We need the left outer panel of a robot's cargo body: weatherproof, light and stiff enough to lean on. Datum: the robot's middle plane and middle length, and the ground; x to the rear.

- The centre band of roof, nose and tail ends at y = -219. Its side outline has corners (x, z) at (-610, 709), (-325, 932), (532, 972) and (695, 840), rounded to 100, 200, 60 and 80, with upright ends below.
- Deck: top at 312, edge at y = -370. A seal goes under the panel.
- Frame: a flange at y = -298.5 near x = -270. A wing at the tail runs forward and outward from (683, -233) at 32.5 degrees. The sill leans out from y = -273 at height 314 to -298 at 399.
- Leave 8 mm between frame and panel for fixings.

It stands in rain and full sun. Volume: 100 a year.

A panel 1.3 m long at this volume is a job for vacuum forming. ASA keeps its surface in the sun, and 3.5 mm gives it some body. I form it over an inside tool, because the inner face must keep 8 mm from the frame.

A flat sheet of this size would drum, so the panel is a shallow dish, 90 mm deep. A skirt of about 20 mm starts at the seam with the centre band. Wide bevels then rise to a flat at y = -310: 109 mm at the front, 232 along the nose, 201 along the roof and 111 at the tail. They stiffen the panel and release it from the tool. The edge between skirt and bevel is rounded to 10 mm.

At the foot a facet leans in by 25 mm between heights 399 and 314, parallel to the sill. The sheet is formed 40 mm past its lower edge, then trimmed at 314, 2 mm above the deck for the seal.

The part in build123d (millimetres):

```python
"""Left flank."""

import math
from functools import cache
from build123d import *

BODY_Z, SKIN = 314, 3.5
NOSE_X, TAIL_X, SEAM_Y, RIM_Y, FLANK_Y, SEAM = -610, 695, 219, 240, 310, 1.5
RIM_EDGE = 10
BROW_Z, NOSE_SLOPE, CREST_X, ROOF_RISE, TAIL_TOP_X, TAIL_SLOPE = 709, 38, -325, 2.7, 532, 39
CREST_Z = BROW_Z + (CREST_X - NOSE_X) * math.tan(math.radians(NOSE_SLOPE))
TAIL_TOP_Z = CREST_Z + (TAIL_TOP_X - CREST_X) * math.tan(math.radians(ROOF_RISE))
TAIL_Z = TAIL_TOP_Z - (TAIL_X - TAIL_TOP_X) * math.tan(math.radians(TAIL_SLOPE))
HEM_Z = BODY_Z - 40  # the formed panels run on to here before they are trimmed
PROFILE = [(NOSE_X, HEM_Z, 0), (TAIL_X, HEM_Z, 0), (TAIL_X, TAIL_Z, 80), (TAIL_TOP_X, TAIL_TOP_Z, 60), (CREST_X, CREST_Z, 200), (NOSE_X, BROW_Z, 100)]
BEVELS = [8, 111, 152, 201, 232, 109]  # width of the flank's bevel along each side of PROFILE
FLAT_RADII = [0, 0, 45, 45, 60, 50]
FACET_TOP, FACET_X, FACET_FOOT_X, FACET_DEEP = 399, 303, 463, 25


def sin(degrees):
    return math.sin(math.radians(degrees))


def tan(degrees):
    return math.tan(math.radians(degrees))


def outline(corners, plane=Plane.XY):
    """A face through corners (x, y) or (x, y, fillet radius)."""
    points, ends = [Vector(c[0], c[1]) for c in corners], []
    for k, (point, corner) in enumerate(zip(points, corners)):
        radius = corner[2] if len(corner) > 2 else 0
        back, on = (points[k - 1] - point).normalized(), (points[(k + 1) % len(points)] - point).normalized()
        half = back.get_angle(on) / 2
        middle = point + (back + on).normalized() * (radius / sin(half) - radius) if radius else None
        ends.append((point + back * (radius / tan(half)), middle, point + on * (radius / tan(half))))
    edges = []
    for (start, middle, end), (following, _, _) in zip(ends, ends[1:] + ends[:1]):
        if middle is not None:
            edges.append(Edge.make_three_point_arc(start, middle, end))
        if (following - end).length > 1e-4:
            edges.append(Edge.make_line(end, following))
    face = Face(Wire(edges))
    return plane * (face if face.normal_at().Z > 0 else -face)


def inset(corners, by):
    """Anticlockwise corners with each side moved inward, by one distance or by one for each side."""
    by = by if isinstance(by, list) else [by] * len(corners)
    points, moved = [Vector(c[0], c[1]) for c in corners], []
    for k, (point, corner) in enumerate(zip(points, corners)):
        a, b = (point - points[k - 1]).normalized(), (points[(k + 1) % len(points)] - point).normalized()
        turn = a.cross(b).Z
        point = point + (b * by[k - 1] - a * by[k]) / turn
        radius = corner[2] if len(corner) > 2 else 0
        moved.append((point.X, point.Y, radius and max(radius - math.copysign(1, turn) * (by[k - 1] + by[k]) / 2, 0.5)))
    return moved


def level(z):
    return Plane.XY.offset(z)


def side(y):
    """The x-z plane at y; it looks toward -y."""
    return Plane.XZ.offset(-y)


def flank_sections(wall):
    """(half width, outline) of the flank at its seam, its rim and its flat, wall inside its outer face."""
    rise = FLANK_Y - RIM_Y
    flat = inset(PROFILE, [b + wall * (math.hypot(rise, b) - b) / rise for b in BEVELS])
    return [(SEAM_Y + SEAM / 2, inset(PROFILE, [0, *[wall - 0.5] * 5])),
            (RIM_Y - 0.65 * wall, inset(PROFILE, [2, *[wall + 0.6] * 5])),
            (FLANK_Y - wall, [(x, z, r and r - wall / 4) for (x, z, _), r in zip(flat, FLAT_RADII)])]


@cache
def flank_form(wall):
    """The left flank: a skirt, a bevel and a flat, less the facet at its foot."""
    sections = flank_sections(wall)
    with BuildPart() as form:
        loft([outline(corners, side(-y)) for y, corners in sections], ruled=True)
        fillet([e for e in form.edges() if abs(e.center().Y + sections[1][0]) < 0.01 and e.center().Z > HEM_Z + 3], RIM_EDGE - wall)
        grow = (FACET_TOP - HEM_Z + 10) / (FACET_TOP - BODY_Z)
        face_y, foot_y, foot_x = wall - FLANK_Y, wall - FLANK_Y + FACET_DEEP * grow, FACET_X + (FACET_FOOT_X - FACET_X) * grow
        foot = [(-foot_x - 32, face_y - 5), (foot_x + 32, face_y - 5), (FACET_X, foot_y), (-FACET_X, foot_y)]
        head = [(-FACET_X - 32, face_y - 5), (FACET_X + 32, face_y - 5), (FACET_X, face_y), (-FACET_X, face_y)]
        loft([outline(foot, level(HEM_Z - 10)), outline(head, level(FACET_TOP))], ruled=True, mode=Mode.SUBTRACT)
    return form.part


@cache
def make_left_flank():
    with BuildPart() as flank:
        add(flank_form(0))
        add(flank_form(SKIN), mode=Mode.SUBTRACT)
        split(bisect_by=level(BODY_Z))
    return flank.part


result = make_left_flank()
```
